- Job: guide and insulate a coil where it turns round the end of a stator tooth. One goes on each end of twelve teeth, so 72,000 a year.
- Datum: the end face of the tooth; x is the distance from the motor's axis.
- Tooth: 5.6 mm wide from x = 21.1 to 34.2, with a 1.56 mm hole at x = 35.4. Neighbouring teeth stand at 30° and slide past along the axis. A round rib on one yoke edge of each tooth sits at 37.2 mm radius.
- Slot papers: 0.25 mm aramid, one along each side of the tooth from x = 21.1 to 34.2. They stand 2 mm above the datum, between the part and the coil.
- Coil: 120 turns of 0.56 mm enamelled wire, wound under tension on the assembled tooth.
- At one end of the tooth, two 1 × 8 mm terminal pins, knurled to 1.1 mm, at (35.8, ±4) take the wire ends and are soldered. A circuit board rests 10 mm above the datum.
- Keep inside 38.3 mm radius, and clear of the 38.6 mm stator bore.
- 480 V; about 120 °C in service.

Soldering beside the pins and 120 °C in service call for a plastic that stays stiff when hot. PPS with 40% glass does, and 72,000 a year justify an injection mould.

A saddle 3 mm high carries the wire over the tooth's end, with 1 mm corner radii so the enamel is not bent over an edge. It is cored from below to leave a 1.1 mm roof. Fences 1.1 mm thick hold the coil, 6 mm high inside and 8.6 mm outside. The outer fence's ends slope back by 0.6 mm so the neighbour's rib can slide past.

Two posts have 0.99 mm holes, 4 mm deep, that grip the pins by their knurls; the 0.01 mm on the plain pin is less than the moulding's tolerance. A middle post rises to 10 mm and carries the board. One peg, 2.5 mm long and tapered from 1.5 to 1.3 mm, places the part in the tooth. Being single and round, it does not stop the part turning, and a turn of 1° would put the saddle's inner end 0.25 mm out of line, as much as a slot paper is thick. So two feet under the inner fence reach 2 mm down behind the tooth's tip, which widens from 5.6 mm at x = 21.1 to 7.8 mm at x = 19.8. With 0.1 mm of play on each side, they hold the saddle within 0.5° of the tooth. They end at x = 21.0, clear of the papers. Peg and feet fit loosely, so the winding jig still presses the part onto the tooth until the coil grips it. The fences and feet have 0.5° of draft. The same moulding serves both ends.

The model, in CadQuery:

```python
"""Tooth insulator. The end cap of a tooth: it stands on z = 0 with its peg in the stack, and the slot papers lie against its saddle and fences."""

import math
import cadquery as cq

SLOTS = 12
YOKE_X = 34.2
TOOTH_W = 5.6
TIP_ROOT = 21.1
TIP_EDGE = (19.8, 3.9)                                      # the tooth's widest corner; from there it slopes in to its sides at TIP_ROOT
PEG_X = 35.4
PEG_D = 1.5
PEG_L = 2.5
FOOT_L, FOOT_Y, FOOT_PLAY = 2, 5, 0.1                       # two feet behind the tooth's tip keep the part from turning on its peg
MOULD_DRAFT = 0.5
SADDLE_H, SADDLE_R, FENCE_T, INNER_FENCE, OUTER_FENCE, POST_H = 3, 1, 1.1, 6, 8.6, 10
FENCE_RELIEF = 0.6                                          # the outer fence's ends slope back, so that the neighbour's rib slides past
PIN_AT = (35.8, 4)
PIN_D = 1
PIN_SUNK = 4
PIN_TIGHT = 0.01
COIL_GAP = 0.56


def both_ends(half):
    """Corners (x, y) of the upper half, preceded by their mirror images."""
    return [(x, -y) for x, y in half] + half[::-1]


HALF_PITCH = 180 / SLOTS
SPREAD = math.tan(math.radians(HALF_PITCH))
PINS = [(PIN_AT[0], PIN_AT[1]), (PIN_AT[0], -PIN_AT[1])]

across = lambda *xs: both_ends([(x, x * SPREAD - COIL_GAP / 2) for x in xs])
fence_end = YOKE_X * SPREAD - COIL_GAP / 2
beside_tip = lambda x: (x, TOOTH_W / 2 + (TIP_ROOT - x) * (TIP_EDGE[1] - TOOTH_W / 2) / (TIP_ROOT - TIP_EDGE[0]) + FOOT_PLAY)
foot_start, foot_end = TIP_ROOT - FENCE_T, TIP_ROOT - FOOT_PLAY

saddle = (
    cq.Workplane(origin=(TIP_ROOT - 0.5, 0, 0))
    .box(YOKE_X - TIP_ROOT + 1, TOOTH_W, SADDLE_H, centered=(False, True, False))
    .edges("|X and >Z").fillet(SADDLE_R)
)
inner_fence = (
    cq.Workplane()
    .polyline(across(TIP_ROOT - FENCE_T, TIP_ROOT)).close()
    .extrude(INNER_FENCE, taper=MOULD_DRAFT)
)
outer_fence = (
    cq.Workplane()
    .polyline(both_ends([(YOKE_X, fence_end), (YOKE_X + FENCE_T, fence_end - FENCE_RELIEF)])).close()
    .extrude(OUTER_FENCE, taper=MOULD_DRAFT)
)
ledge = (
    cq.Workplane()
    .polyline(both_ends([(YOKE_X + 0.5, PIN_AT[1] + 3), (PIN_AT[0] + 1.3, PIN_AT[1] + 3), (PIN_AT[0] + 1.8, 2)])).close()
    .extrude(1)
    .edges("|Z and (not <X)").fillet(1)
)
# cores the saddle
core = (
    cq.Workplane(origin=((TIP_ROOT + YOKE_X) / 2, 0, 0))
    .placeSketch(cq.Sketch().rect(YOKE_X - TIP_ROOT - 1, TOOTH_W - 2 * FENCE_T).vertices().fillet(0.8))
    .extrude(SADDLE_H - FENCE_T, taper=3)
)
bosses = cq.Workplane().pushPoints(PINS).circle(1.5).extrude(OUTER_FENCE, taper=MOULD_DRAFT)
# carries the board
post = cq.Workplane(origin=(PEG_X + 0.2, 0, 0)).circle(1.2).extrude(POST_H, taper=1)
peg = cq.Workplane(obj=cq.Solid.makeCone(
    PEG_D / 2, PEG_D / 2 - 0.1, PEG_L, cq.Vector(PEG_X, 0, 0), cq.Vector(0, 0, -1)
))
foot = (
    cq.Workplane()
    .polyline([beside_tip(foot_start), beside_tip(foot_end), (foot_end, FOOT_Y), (foot_start, FOOT_Y)]).close()
    .extrude(-FOOT_L, taper=MOULD_DRAFT)
)
pin_holes = (
    cq.Workplane(origin=(0, 0, OUTER_FENCE))
    .pushPoints(PINS).circle((PIN_D - PIN_TIGHT) / 2)
    .extrude(-PIN_SUNK)
)

cap = (
    saddle
    .union(inner_fence)
    .union(outer_fence)
    .union(ledge)
    .cut(core)
    .union(bosses)
    .union(post)
    .union(peg)
    .union(foot)
    .union(foot.mirror("XZ"))
    .cut(pin_holes)
)

result = cap
```
